Where the power cable enters a window-cleaning robot, a small cap has to cover the entry and hold the cable's rubber sleeve down. Take the cable's axis on the cover's flat seat as datum. The sleeve has a collar of 10.8 mm diameter and 11 mm height standing on the seat, and above it a nose of 8.4 mm that must pass out. Bosses for 2.9 mm screws with 5.5 mm heads lie 10.5 mm to each side. The robot's end face is 9.5 mm from the axis; on the opposite side, 11 mm away, a block 46 mm wide and 13 mm high begins, and the cap should continue its shape. A cord inside the robot takes the cable's pull, so the cap sees only side loads and knocks, outdoors. It must come off from outside when the cable is changed. Build rate: 30,000 a year.

Knocks on an exposed end suggest PC-ABS, which is tough. Sunlight makes its plain grades brittle, so for use outdoors it has to be a UV-stabilised one. The shape suits a simple two-plate mould parted at the seat.

The cap is a box of 46 × 20.2 mm and 13 mm height, hollow from below with 2 mm walls. It continues the neighbouring block across a gap of 0.3 mm. The roof's underside is 11 mm above the seat, the height of the collar, so the sleeve cannot come out, but nothing presses on it: with moulding tolerances of 0.1 mm on the cap and 0.2 mm on the rubber, it can have 0.3 mm of play. Before the cap is made, the roof needs a rim on its underside round the hole, 10.6 mm across and 0.4 mm deep, that presses on the collar. The nose leaves through an 8.6 mm hole.

The screws go in from outside, so the cap comes off without opening the robot. Their heads sit at the bottom of 6.1 mm pits, on 2 mm of plastic at the seat. The clamping force thus runs straight into the bosses and does not bend the roof. The pillars round the pits are 9.2 mm across and pass the collar with 0.5 mm to spare.

The model, in build123d:

```python
"""Cable cap.

The origin is the robot's middle on the window pane, and z points out of the robot. The cable's axis
is at x = 0, y = -112, the seat at z = 61 and the robot's end face at y = -121.5.
"""

from functools import cache
from build123d import *

DRAFT = 0.6  # moulded walls lean by this angle
WALL = 2
CLEAR = 3.2
SKIRT = 61
FACE = 74
COVER_HALF = 121.5
BAND_W = 46
CAP_SEAM = -101
CAP_SCREWS, TETHER_Y = [(10.5, -112), (-10.5, -112)], -112
PLANES = {"z": Plane.XY, "x": Plane.YZ, "y": Plane.XZ}  # sketches are (x, y), (y, z) and (x, z)


def rect(x0, x1, y0, y1, r=0):
    with BuildSketch() as s:
        with Locations(((x0 + x1) / 2, (y0 + y1) / 2)):
            if r:
                RectangleRounded(abs(x1 - x0), abs(y1 - y0), r)
            else:
                Rectangle(abs(x1 - x0), abs(y1 - y0))
    return s.sketch


def discs(d, points=((0, 0),)):
    with BuildSketch() as s:
        with Locations(*points):
            Circle(d / 2)
    return s.sketch


def prism(sketch, a, b, along="z", draft=DRAFT):
    """The sketch extruded from level a to level b; it narrows by the draft."""
    a, b = (-a, -b) if along == "y" else (a, b)
    with BuildPart() as p:
        extrude(sketch, abs(b - a), dir=(0, 0, 1), taper=draft)
        if b < a:
            mirror(about=Plane.XY, mode=Mode.REPLACE)
    return PLANES[along].offset(a) * p.part


def pad(sketch, a, b, along="z", draft=DRAFT):
    add(prism(sketch, a, b, along, draft))


def pocket(sketch, a, b, along="z", draft=DRAFT):
    add(prism(sketch, a, b, along, draft), mode=Mode.SUBTRACT)


def holes(d, points, a, b, along="z"):
    pocket(discs(d, points), a, b, along, 0)


def band_block(y0, y1, room0, room1):
    """A block BAND_W wide from y0 to y1, hollow from below between room0 and room1."""
    half = BAND_W / 2
    with BuildPart() as p:
        pad(rect(-half, half, y0, y1, 1.2), SKIRT, FACE)
        fillet(p.faces().sort_by(Axis.Z)[-1].edges(), 0.6)
        pocket(rect(WALL - half, half - WALL, room0, room1), SKIRT, FACE - WALL)
    return p.part


@cache
def make_cable_cap():
    with BuildPart() as p:
        add(band_block(-COVER_HALF, CAP_SEAM - 0.3, WALL - COVER_HALF, CAP_SEAM - 0.3 - WALL))
        pad(discs(9.2, CAP_SCREWS), FACE - WALL, SKIRT)
        pocket(discs(6.1, CAP_SCREWS), FACE, SKIRT + WALL)
        holes(CLEAR, CAP_SCREWS, SKIRT, SKIRT + 3)
        holes(8.6, [(0, TETHER_Y)], FACE - WALL, FACE)
    return p.part


result = make_cable_cap()
```
